This block carries the detector's flow cell. It slides out forwards by hand, under 10 N, and must return to the same place. The loaded unit weighs 4.8 N.

Datum: the cell's middle. The bay's floor is 33 mm below, foam 21 above, walls 15.2 left and 33 right, its end 35 behind; corners R7.5. Level with the cell, a sprung ball in the left wall pushes right with 7.75 N.

Light enters from behind and leaves rightwards, through 10 mm lenses seated 14 mm out. The cell stack, 18.94 mm across, stands 14.5 below. An M22 × 1 screw with a 20.7 mm nose presses it from above and must stop at 15.15. M6 fittings leave forwards, 10 above and below. A 3 mm pin 6.8 left keys the stack; leaks fall 6.8 right.

The front cover bears 58 ahead, and takes two M3 screws from the left, 48 ahead, 16.2 below and 13.8 above. Yearly: 1,000.

Returning to the same place means seating on the same faces each time. The block is 48 mm wide in a 48.2 mm bay, and the ball holds it against the right wall, so all the play lies on the left. Drag is about 0.3 × (4.8 + 7.75) + 0.1 × 7.75 = 4.5 N, to be tested.

It is milled from 6061-T6 aluminium and black anodised. The rear corners have 8.5 mm radii, which clear the bay's 7.5 mm corners and lift the ball on the way in. Chamfers of 3 mm lead in above and below.

A 19 mm bore takes the stack. At 15.15 mm it steps out to 21 mm, and the clamp screw lands on that step. Windows of 8 mm open into 10.1 mm lens bores.

The block ends 16 mm ahead of the cell, so the fittings can be reached. Only a tongue 8 mm thick runs on along the left to meet the cover. A 3.5 mm hole drains leaks downwards.

The part in OpenSCAD (millimetres):

```openscad
// Cell body. The origin is the middle of the cell; +x points to the detector's rear, +y to its left and +z up.

$fn = 96;

eps = 0.01;

FOOT_H = 10;
FRAME_T = 1.2;
COVER_T = 1;
DECK = FOOT_H + FRAME_T;
LEG_H = 60;
BASE = DECK + LEG_H;  // heights of the housing count from here
SEAT = 7;
BEAM = 40;
RIM = 62;
AXIS = BASE + BEAM;
CELL = [86, 51];
DOWEL_D = 3;
CORNER = 7.5;
BAY_X = 121;
BAY_Y = [18, 66.2];
CAP_X = 27;
BODY_X = [70, BAY_X];
BODY_Y = [BAY_Y[0], 66];
BODY_Z = [SEAT - BEAM, 20.5];
TONGUE = [CAP_X + COVER_T, 58];
LEAD_IN = 3;
BODY_R = CORNER + 1;  // the body's nose lifts the ball, and clears the corners of the bay
TONGUE_R = 1.5;  // clears the cover's bend
TONGUE_SCREWS = [for (z = [95, 125]) [38, z]];
STACK_D = 19;
STACK_END = 14.5;
PORT_Z = 10;
KEY_Y = 6.8;
DISC = [9.2, 18, 0.45, 0.65];
CLAMP_Z = STACK_END + DISC[3];  // the step on which the clamp screw bottoms
CLAMP_M = 22;
CLAMP_NOSE = [20.7, 1.6];
LENS_D = 10;
LENS_SEAT = 14;
WINDOW_D = 8;
CLAMP_DEEP = BODY_Z[1] - CLAMP_Z - CLAMP_NOSE[1] + 0.1;
PORT_HOLE = 6.5;
SPOT_D = 13;
SPOT_X = -11.2;

// from the middle of the cell
x0 = BODY_X[0] - CELL[0];
x1 = BODY_X[1] - CELL[0];
y0 = BODY_Y[0] - CELL[1];
y1 = BODY_Y[1] - CELL[1];
z0 = BODY_Z[0];
z1 = BODY_Z[1];
tx = TONGUE[0] - CELL[0];
ty = TONGUE[1] - CELL[1];

// rotations that turn +z to a direction; on the detector RIGHT (+x) is the rear, LEFT (-x) the front and REAR (-y) the right
UP = [0, 0, 0];
DOWN = [180, 0, 0];
RIGHT = [0, 90, 0];
LEFT = [0, -90, 0];
REAR = [90, 0, 0];  // to -y

module holes(points, along, d, depth) {
    for (p = points)
        translate(p) rotate(along) cylinder(d = d, h = depth);
}

module body_outline() {
    // body
    hull() {
        translate([x0, y0]) square([1, y1 - y0]);
        for (y = [y0 + BODY_R, y1 - BODY_R])
            translate([x1 - BODY_R, y]) circle(BODY_R);
    }
    // tongue
    hull() {
        translate([tx, ty]) square([1, 1]);
        translate([x0, ty]) square([1, y1 - ty]);
        translate([tx + TONGUE_R, y1 - TONGUE_R]) circle(TONGUE_R);
    }
    // fillet between them
    difference() {
        translate([x0 - CORNER, ty - CORNER]) square(CORNER + eps);
        translate([x0 - CORNER, ty - CORNER]) circle(CORNER);
    }
}

module lead_in(z, s) {
    rotate([90, 0, 0])
        linear_extrude(2 * RIM, center = true)
            polygon([
                [x1 - LEAD_IN - eps, z + s * eps],
                [x1 + eps, z + s * eps],
                [x1 + eps, z - s * (LEAD_IN + eps)]
            ]);
}

difference() {
    translate([0, 0, z0]) linear_extrude(z1 - z0) body_outline();

    // lead-ins
    lead_in(z0, -1);
    lead_in(z1, 1);

    holes([[0, 0, -STACK_END]], UP, STACK_D, RIM);
    holes([[0, 0, CLAMP_Z]], UP, CLAMP_M - 1, RIM);
    holes([[0, 0, z1 + eps]], DOWN, CLAMP_M, CLAMP_DEEP + eps);

    // excitation comes in from the rear; emission leaves to the right
    for (way = [RIGHT, REAR]) {
        holes([[0, 0, 0]], way, WINDOW_D, LENS_SEAT + eps);
        rotate(way) holes([[0, 0, LENS_SEAT]], UP, LENS_D + 0.1, RIM);
    }

    holes([for (s = [-1, 1]) [0, 0, s * PORT_Z]], LEFT, PORT_HOLE, RIM);
    holes([for (s = [-1, 1]) [SPOT_X, 0, s * PORT_Z]], LEFT, SPOT_D, RIM);  // room for the heads of short M6 fittings
    holes([[0, KEY_Y, -STACK_END + eps]], DOWN, DOWEL_D - 0.02, RIM);
    holes([[0, -KEY_Y, -STACK_END + eps]], DOWN, 3.5, RIM);  // leaks run out below
    holes([for (p = TONGUE_SCREWS) [p[0] - CELL[0], y1 + eps, p[1] - AXIS]], REAR, 3, y1 - ty + 2 * eps);
}
```
